The housing of a mower's electric clutch rides on the crankshaft by a bearing and would turn with it. A separate part, bolted to the mower's frame, must hold it back but leave it free to float. The datum is the frame's face at its bolt hole.

- Frame: one hole for a 1/4 inch bolt, 115 mm from the crankshaft's axis.
- Housing: a flange, 39.4 to 44 mm from the frame's face, with an open radial slot 9.5 mm wide between radii of 85 and 104 mm.
- At least 1.5 mm of total side play in the slot.
- Belts run across from 65 mm up.
- Load: 4.2 N m about the crankshaft, with hammering from the engine's uneven turning.
- Outdoors. 30,000 a year.

An L-shaped pin does this: one leg lies on the frame, the other stands up through the slot. It is forged from round C45 bar, drilled, hardened against the hammering, and zinc plated.

The standing leg is 7.5 mm round, which leaves 2 mm of play. Its tip is 53.8 mm from the frame, almost 10 mm past the flange and well short of the belts.

The short leg is flattened to 4.5 × 10.5 mm, so that it seats on the frame and doesn't roll. Its 6.6 mm hole is 23 mm from the standing leg's axis, which puts that leg at a radius of 92 mm, inside the slot.

The load there is 4.2 N m / 92 mm = 46 N. It acts 39.5 mm above the middle of the flat leg and twists that leg with 1.8 N m, at about 1.8 N m / (0.25 × 10.5 × 4.5² mm³) = 34 MPa in shear. The flat runs round the bend, at a radius of 8 mm, and blends into the round.

The flat's section is 42.9 mm², but a 7 mm bar has only 38.5 mm², so from that bar the flat would come out about 1 mm too narrow. The round is therefore 7.5 mm, which has 44.2 mm²; the play in the slot is then 2 mm, still above the 1.5 mm needed.

CAD program (FreeCAD, mm):

```python
"""Stop pin. The legs' axes cross at the origin; Y points up from the frame, whose face is at Y = -2.25, with its bolt hole at X = -23."""

import math

import FreeCAD as App
import Part
from FreeCAD import Vector

PIN_D, PIN_SHORT, PIN_LONG, PIN_BEND, PIN_HOLE, PIN_HOLE_AT = 7.5, 37, 51.5, 8, 6.6, 14  # the round has enough section to forge the flat from
PIN_FLAT_T, PIN_FLAT_W, PIN_BLEND, PIN_SINK = 4.5, 10.5, 14, 8


def flat_section(center, across):
    r = PIN_FLAT_T / 2
    s = PIN_FLAT_W / 2 - r

    def at(u, z):
        return center + across * u + Vector(0, 0, z)

    return Part.Wire([
        Part.LineSegment(at(-r, -s), at(-r, s)).toShape(),
        Part.Arc(at(-r, s), at(0, s + r), at(r, s)).toShape(),
        Part.LineSegment(at(r, s), at(r, -s)).toShape(),
        Part.Arc(at(r, -s), at(0, -s - r), at(-r, -s)).toShape(),
    ])


def pin_forging():
    k = PIN_BEND * math.sqrt(0.5)
    start = Vector(-PIN_SHORT, 0, 0)
    bend_start = Vector(-PIN_BEND, 0, 0)
    bend_mid = Vector(-PIN_BEND + k, PIN_BEND - k, 0)
    bend_end = Vector(0, PIN_BEND, 0)
    end = Vector(0, PIN_BEND + 1, 0)
    path = Part.Wire([
        Part.LineSegment(start, bend_start).toShape(),
        Part.Arc(bend_start, bend_mid, bend_end).toShape(),
        Part.LineSegment(bend_end, end).toShape(),
    ])
    flat = path.makePipeShell([flat_section(start, Vector(0, 1, 0))], True, False, 1)

    shank_start = Vector(0, PIN_BEND + PIN_BLEND, 0)
    round_section = Part.Wire([Part.makeCircle(PIN_D / 2)])
    round_section.Placement = App.Placement(
        shank_start,
        App.Rotation(Vector(1, 0, 0), 90) * App.Rotation(Vector(0, 0, 1), 200),
    )
    blend = Part.makeLoft([flat_section(end, Vector(1, 0, 0)), round_section], True)

    shank = Part.makeCylinder(
        PIN_D / 2, PIN_LONG - PIN_BEND - PIN_BLEND, shank_start, Vector(0, 1, 0)
    )
    tip = max(shank.Faces, key=lambda f: f.CenterOfMass.y)
    shank = shank.makeFillet(0.8, tip.Edges)
    return flat.fuse(blend).fuse(shank)


# for a 1/4 inch bolt
hole_at = Vector(PIN_HOLE_AT - PIN_SHORT, -PIN_FLAT_T / 2, 0)
hole = Part.makeCylinder(PIN_HOLE / 2, PIN_FLAT_T, hole_at, Vector(0, 1, 0))
sink = Part.makeCone(PIN_SINK / 2, 0, PIN_SINK / 2, hole_at, Vector(0, 1, 0))
pin = pin_forging().cut(hole).cut(sink)

result = pin
Part.show(result)
```
